- Keeps rain and hose water out of a robot's hull where a hollow plastic control pod covers an opening in a sloping 3 mm lid.
- The pod's foot is 212 x 141 mm, with a flat rim 16 mm wide.
- Four M5 screws pull it down, 194 x 123 mm apart and 9 mm inside the foot's edges.
- A spacer on each screw, 8 mm outside, stops the pod 3.5 mm above the lid.
- The lid's opening, 154 x 70 mm, lies inside the rectangle of the screws.
- The pod is light and its rim may be slightly warped, so the seal must not need much force.
- Outdoors, in sun and frost; the pod comes off for service.
- 25 a year.

The seal has to fill a 3.5 mm gap under a rim that isn't quite flat. I cut it from 5 mm soft closed-cell EPDM foam: the spacers squeeze it by 1.5 mm, or 30%, and closed cells don't soak up water.

The band is only 10 mm wide and runs from screw to screw. Covering the whole 16 mm rim would take about half as much foam again, and the pod would have to press that down between its screws.

At each corner the band widens to an 18 mm eye round the 8 mm spacer, which leaves 5 mm of foam on every side. Water that follows a screw can't spread sideways from there, but it can still creep down the thread, through the open nut in the lid and into the hull. So the screws go in with removable thread locker, which fills the thread, and get fresh locker each time the pod has been off. The eyes just reach the pod's edges. The spacers are loose rings, so the screws are put through the pod first, and the spacers and the gasket are slipped onto them from below: that locates the gasket while the pod is put on. They would drop off again, so they are held up by hand until the screws' tips stand in the nuts. The locker goes on those tips last, where the spacers can't wipe it off.

The model, in CadQuery:

```python
"""Pod gasket, not yet squeezed. x and y are measured from the lower corner of the lid's sloping face, y up the slope; the pod's foot begins at x = 82, y = 35. z = 0 is the lid's outer face."""

import cadquery as cq

COVER_SEAL_T = 5
COVER_SEAL_W = 10
COVER_SPACER = (5.3, 8)
POD_U = (82, 294)
POD_V = (35, 176)


def inset(us, vs, edge):
    return [(u, v) for u in (us[0] + edge, us[1] - edge) for v in (vs[0] + edge, vs[1] - edge)]


POD_SCREWS = inset(POD_U, POD_V, 9)


def make_cover_gasket(screws):
    """A narrow band from screw to screw, with an eye round each spacer."""
    (u0, v0), (u1, v1) = screws[0], screws[-1]
    length, width = u1 - u0, v1 - v0
    band = (
        cq.Workplane("XY")
        .center((u0 + u1) / 2, (v0 + v1) / 2)
        .rect(length + COVER_SEAL_W, width + COVER_SEAL_W)
        .rect(length - COVER_SEAL_W, width - COVER_SEAL_W)
        .extrude(COVER_SEAL_T)
    )
    eyes = (
        cq.Workplane("XY")
        .pushPoints(screws)
        .circle(COVER_SPACER[1] / 2 + COVER_SEAL_T)
        .extrude(COVER_SEAL_T)
    )
    holes = cq.Workplane("XY").pushPoints(screws).circle(COVER_SPACER[1] / 2).extrude(COVER_SEAL_T)
    return band.union(eyes).cut(holes)


result = make_cover_gasket(POD_SCREWS)
```
